- Crank pin of a snap switch: joins the rocker to the strut that carries its spring.
- Datum: underside of the rocker, a steel plate 4 mm thick with a 12.2 mm hole for this pin. The underside must stay flush.
- The strut is 3 mm thick, with an eye for an 8 mm pin. Its lower face must run 6 mm above the datum, clear of the rocker, with 0.4 mm of end play.
- A standard E-clip for an 8 mm shaft holds it on.
- Load: 280 N across the pin, from the strut, which turns about 100 degrees on the pin at each operation.
- Greased; plated together with the rocker.
- One per switch, 3,000 switches a year.

Two heights matter here: where the strut rests and where its clip sits. A stepped pin sets both in one turning, with no loose washer.

The foot is 12 mm in diameter. It starts 1 mm up in the rocker's hole, which leaves room for a plug weld, and ends 6 mm above the underside. There it forms a shoulder 2 mm wide all round that carries the strut clear of the rocker. S355 is chosen for the weld.

The journal is 8 mm. Bearing pressure is 280 / (8 x 3) = 12 MPa, low for greased steel. The load acts only 1.5 mm above the shoulder, so bending is slight. The clip's groove begins 3.2 mm above the shoulder, and 2 mm of pin stands beyond it. The groove is 1.1 mm wide and the clip 0.9 mm thick, so the strut has 3.2 + 1.1 - 0.9 - 3 = 0.4 mm of end play, as asked. A groove that began at 3.4 mm would give 0.6 mm, 0.2 mm too much, because the clip floats in it. A 0.6 mm chamfer helps the eye on.

The model, in FreeCAD:

```python
"""Strut pin. z = 0 is the foot's lower end, 1 mm above the rocker's underside."""

import FreeCAD as App
import Part
from FreeCAD import Vector

T = 1.5                                     # sheet of the box that houses the switch
HEIGHT = 170
LIP_GAP = 1
FRONT = T + LIP_GAP                         # from the box's overall size to its walls
WALL_Z = HEIGHT / 2 - FRONT
INSIDE_Z = WALL_Z - T
PLAY = 0.2
GROOVE_W, PIN_END = 1.1, 2                  # for DIN 6799 clips; what stands beyond the groove
CLIPS = {10: (8, 16, 1), 8: (7, 14, 0.9), 5: (4, 9, 0.7)}     # by shaft: groove, outside, thickness
SUNK = 1                                    # rods and posts end so deep in their holes, for a plug weld
HOUSING_T = 3
FLOOR = HOUSING_T - INSIDE_Z
LEVER_T, LEVER_Z = 4, FLOOR + 4             # the rocker's thickness; the level in the box that its height is taken from
ROCKER_Z = LEVER_Z + PLAY
STRUT_T = 3
STRUT_Z = ROCKER_Z + LEVER_T + 2
POST_D, POST_FOOT = 8, 12
STRUT_PIN = (POST_D, POST_FOOT, STRUT_Z - ROCKER_Z - SUNK, STRUT_T + PLAY)     # the clip's float in its groove adds 0.2 of end play


def clip_groove(d, z, width=GROOVE_W):
    """For a DIN 6799 clip, upward from z."""
    ring = Part.makeCylinder(d, width, Vector(0, 0, z))
    return ring.cut(Part.makeCylinder(CLIPS[d][0] / 2, width, Vector(0, 0, z)))


def post(d, foot, height, journal):
    """Stands on a plug-welded foot; a clip keeps the strut on."""
    part = Part.makeCylinder(foot / 2, height)
    part = part.fuse(Part.makeCylinder(d / 2, height + journal + GROOVE_W + PIN_END)).removeSplitter()
    top = max(part.Edges, key=lambda e: e.CenterOfMass.z)
    part = part.makeChamfer(0.6, [top])
    return part.cut(clip_groove(d, height + journal))


result = post(*STRUT_PIN)
Part.show(result)
```
